A boom that a nurse swings by hand hinges on a vertical pin. The datum is the middle of the fixed tongue.

- Tongue: 18 mm thick, reamed 12 mm. An M6 set screw enters it from the side at mid-height; its tip reaches to 5 mm from the pin's axis.
- The boom's two cheeks end 20 mm above and below. Their bronze bushes have a 12.05 mm bore.
- Against each cheek's outer face lies a friction washer, 24 mm across and 1.52 thick. Under the lower one come a 3.04 mm disc, which must not turn and whose 12.3 mm hole has two flats 10.65 mm apart, a disc spring of 8.2 mm bore and an M8 x 12 screw that sets the drag from below.
- The pin must not turn in the tongue, and its height must follow the upper washer.
- Load: 20 N m of tilting moment and 1,000 N of spring force.
- 30 a year.

The boom's moment reaches the pin through two bushes about 30 mm apart, so each presses with 20/0.030 = 670 N. Next to the tongue, about 6 mm from the bush's middle, that bends the pin with 4 N m, or some 26 MPa with the screw hole counted. Wear matters more than strength, so the pin is turned from tempered 420 stainless.

The shank is 11.97 mm across. A 24 mm head, 3 mm thick, covers the upper washer fully.

A side flat, 5 mm from the axis, takes the set screw. It is 12.7 mm long, so the screw finds it wherever the head settles.

The lower end has an M8 thread, 13 mm deep, for the drag screw. Two flats, 10.4 mm apart, keep the disc still, so swinging the boom cannot work that screw loose. The end stops 0.56 mm inside the disc, so the spring always presses on the disc.

CAD program (build123d, mm):

```python
"""Swivel pin, drawn upside down: z points down from the middle of the tongue, so the head lies at negative z. A set screw holds it by its long flat, wherever its head puts it. The end flats keep the pressure disc still, so that the swivel does not work the drag screw loose."""

from collections import namedtuple
from build123d import *

Z = Vector(0, 0, 1)
BASE = (Align.CENTER, Align.CENTER, Align.MIN)
SIDES = (-1, 1)
PITCH = {3: 0.5, 4: 0.7, 5: 0.8, 6: 1, 8: 1.25, 12: 1.75}
PROFILE = 40
HALF = PROFILE / 2
SHEET_T = 1.52
PIN_D = 12
PIN_HEAD = 24
PIN_HEAD_T = 3
PIN_END = 24
PIN_FLATS = 10.4
PIN_FLATS_L = 3
PIN_SCREW_L = 16
PIN_SCREW_FLAT = 12.7
TONGUE_R = 21
THRUST_T = SHEET_T
Bore = namedtuple("Bore", "at along d depth kind pitch")


def blind(at, along, d, depth, pitch=None):
    """Tapped so deep, in a hole that goes two pitches further."""
    return Bore(Vector(at), Vector(along), d, depth, "blind", pitch or PITCH[d])


def tap_drill(d, pitch):
    return round(d - pitch + 0.01, 1)


def seat(at, out=Z, x=None):
    """The place at a point whose z looks along out."""
    return Plane(Vector(at), x_dir=x, z_dir=out).location


def drill(holes):
    for hole in holes:
        with Locations(seat(hole.at, hole.along)):
            Cylinder(hole.d / 2, hole.depth, align=BASE, mode=Mode.SUBTRACT)
            if hole.kind == "blind":
                Cylinder(tap_drill(hole.d, hole.pitch) / 2, hole.depth + 2 * hole.pitch, align=BASE, mode=Mode.SUBTRACT)


def outline(corners, plane=Plane.XY):
    """A sketch through corners (u, v) or (u, v, radius)."""
    with BuildSketch(plane) as sketch:
        Polygon(*[c[:2] for c in corners], align=None)
        for u, v, radius in (c for c in corners if len(c) == 3):
            fillet(sketch.vertices().sort_by_distance((u, v, 0))[0], radius)
    return sketch.sketch


def turn(corners, mode=Mode.ADD):
    """Revolves a half section (radius, z) about z."""
    revolve(outline(corners, Plane.XZ), Axis.Z, mode=mode)


def block(xs, ys, zs, mode=Mode.ADD):
    with Locations((min(xs), min(ys), min(zs))):
        Box(*(abs(b - a) for a, b in (xs, ys, zs)), align=Align.MIN, mode=mode)


PIN_SEAT, PIN_R = -HALF - THRUST_T, PIN_D / 2 - 0.015
PIN_OUT = [(PIN_HEAD / 2 - 0.5, PIN_SEAT - PIN_HEAD_T), (PIN_HEAD / 2, PIN_SEAT - PIN_HEAD_T + 0.5), (PIN_HEAD / 2, PIN_SEAT), (PIN_R, PIN_SEAT), (PIN_R, PIN_END - 0.3), (PIN_R - 0.3, PIN_END)]
PIN_THREAD = blind((0, 0, PIN_END), -Z, 8, 13)
PIN_FLAT_AT = TONGUE_R - PIN_SCREW_L

with BuildPart() as part:
    turn([(0, PIN_OUT[0][1]), *PIN_OUT, (0, PIN_END)])
    for s in SIDES:
        block((-PIN_D, PIN_D), (s * PIN_FLATS / 2, s * PIN_D), (PIN_END - PIN_FLATS_L, PIN_END), Mode.SUBTRACT)
    block((PIN_FLAT_AT, PIN_D), (-PIN_D, PIN_D), (-PIN_SCREW_FLAT / 2, PIN_SCREW_FLAT / 2), Mode.SUBTRACT)
    drill([PIN_THREAD])

result = part.part
```
